- Front, top and floor of a pull-out fan module in a server; air leaves through the front.
- Datum: middle of the front's outer face; depths run inward.
- Bay: 84 mm wide, 83.3 mm high, with a stop at depth 119 mm.
- Rear guard: its side plates, outer faces 83.2 mm apart, close the module's sides. Barbs on their upper and lower edges, 8 mm long and 0.8 mm high, snap in at depth 100 mm.
- Fan: 80 mm cube, starting at depth 38.2 mm.
- Handle: two M3 screws, 17.5 mm either side, 5.1 mm up.
- Latch on the floor: 19 mm wide, held by a 2.5 mm rivet at depth 32.5 mm. Its barb passes down through the floor at depths 9.5 to 15 mm. Its tab passes out through the front, 4.6 to 7.1 mm above the floor, and must stop after rising about 4 mm.
- Keep fingers out; pass the air freely.
- 45,000 a year.

At 45,000 a year a progressive die pays, so everything here is pierced, countersunk or bent from one strip of 0.8 mm galvanised steel. The guard supplies the sides, which leaves a plain U: front, top and floor. It is 83.2 mm wide and 82.6 mm high, for 0.4 mm of play at each side and 0.7 mm in height, and 119 mm deep, so its rear edge meets the stop.

The grille is a honeycomb, 9.2 mm across flats with 1 mm webs. That leaves (9.2 / 10.2)² = 81% open in the field, in holes too small for a finger. Cells are left out round the handle's two screws.

The latch's tab comes through a 20 x 6.8 mm window whose upper edge stops it after 3.9 mm. The barb drops through a 20 x 8 mm slot in the floor. The rivet is countersunk below, so the floor slides freely, and an 8 mm hole in the top lets the riveting tool in. Notches 8.6 mm long in the edges take the guard's barbs.

CAD program (FreeCAD, mm):

```python
"""Fan box."""

from math import cos, radians, sin, tan
import FreeCAD as App
import Part
from FreeCAD import Vector

SIDES = (1, -1)
CAGE = 119                                  # depth of the fan cage
BOX_T, BOX_W, BOX_H = 0.8, 83.2, 82.6       # the sheet is also its inside bend radius
CELL, WEB = 9.2, 1
GRIP_X = 17.5
GRIP_Z = (CELL + WEB) / 2
BOX_SNAP = -100
LATCH_W = 19
LATCH_RIVET = -32.5
BARB = -9.5
BOX_FLOOR = BOX_T - BOX_H / 2
THIN_CSK = {"d": 3.6, "hole": 2.5}


def front_plate(z, width, height):
    return Part.makeBox(width, BOX_T, height, Vector(-width / 2, -BOX_T, z - height / 2))


def honeycomb():
    pitch = CELL + WEB
    cells = [(i * pitch * cos(radians(30)), GRIP_Z + pitch * (j + i % 2 / 2)) for i in range(-4, 5) for j in range(-5, 4)]
    field = front_plate(0, 77, 2 * (GRIP_Z + 3 * pitch))
    latch = front_plate(-GRIP_Z - 2 * pitch - CELL / 2 + 2 - 20 / 2, 3 * pitch, 20)
    field = field.cut(latch)
    radius = CELL / cos(radians(30)) / 2
    vents = []
    for x, z in cells:
        if abs(abs(x) - GRIP_X) + abs(z - GRIP_Z) > 1:
            corners = [
                Vector(x + radius * cos(radians(a)), 0, z + radius * sin(radians(a)))
                for a in range(0, 360, 60)
            ]
            outline = Part.makePolygon(corners + corners[:1])
            cell = Part.Face(outline).extrude(Vector(0, -BOX_T, 0))
            vents += cell.common(field).Solids
    return [cell for cell in vents if cell.Volume > 15 * BOX_T]


def bent_block(depth, height, radius):
    block = Part.makeBox(BOX_W, depth, height, Vector(-BOX_W / 2, -CAGE, -height / 2))
    bends = [
        e for e in block.Edges
        if e.CenterOfMass.y > depth - CAGE - 0.01 and abs(e.CenterOfMass.z) > height / 2 - 0.01
    ]
    return block.makeFillet(radius, bends)


inside = bent_block(CAGE - BOX_T, BOX_H - 2 * BOX_T, BOX_T)
box = bent_block(CAGE, BOX_H, 2 * BOX_T).cut(inside)

box = box.cut(honeycomb())
for s in SIDES:
    box = box.cut(Part.makeCylinder(1.7, BOX_T, Vector(s * GRIP_X, 0, GRIP_Z), Vector(0, -1, 0)))
# the latch's tab passes here, and stops at the upper edge
box = box.cut(front_plate(BOX_FLOOR + 7.6, LATCH_W + 1, 6.8))

snap_w, snap_l = 2 * BOX_T + 0.4, 8.6
for s in SIDES:
    corner = Vector(s * BOX_W / 2 - snap_w / 2, BOX_SNAP - snap_l / 2, -BOX_H)
    box = box.cut(Part.makeBox(snap_w, snap_l, 2 * BOX_H, corner))
box = box.cut(Part.makeBox(LATCH_W + 1, 8, BOX_H, Vector(-(LATCH_W + 1) / 2, BARB - 2.5 - 8 / 2, -BOX_H)))
# way for the riveting tool
box = box.cut(Part.makeCylinder(4, BOX_H, Vector(0, LATCH_RIVET, 0)))

rivet = Vector(0, LATCH_RIVET, -BOX_H / 2)
box = box.cut(Part.makeCylinder(THIN_CSK["hole"] / 2, BOX_T, rivet))
box = box.cut(Part.makeCone(THIN_CSK["d"] / 2, 0, THIN_CSK["d"] / 2 / tan(radians(90 / 2)), rivet))

result = box.removeSplitter()
Part.show(result)
```
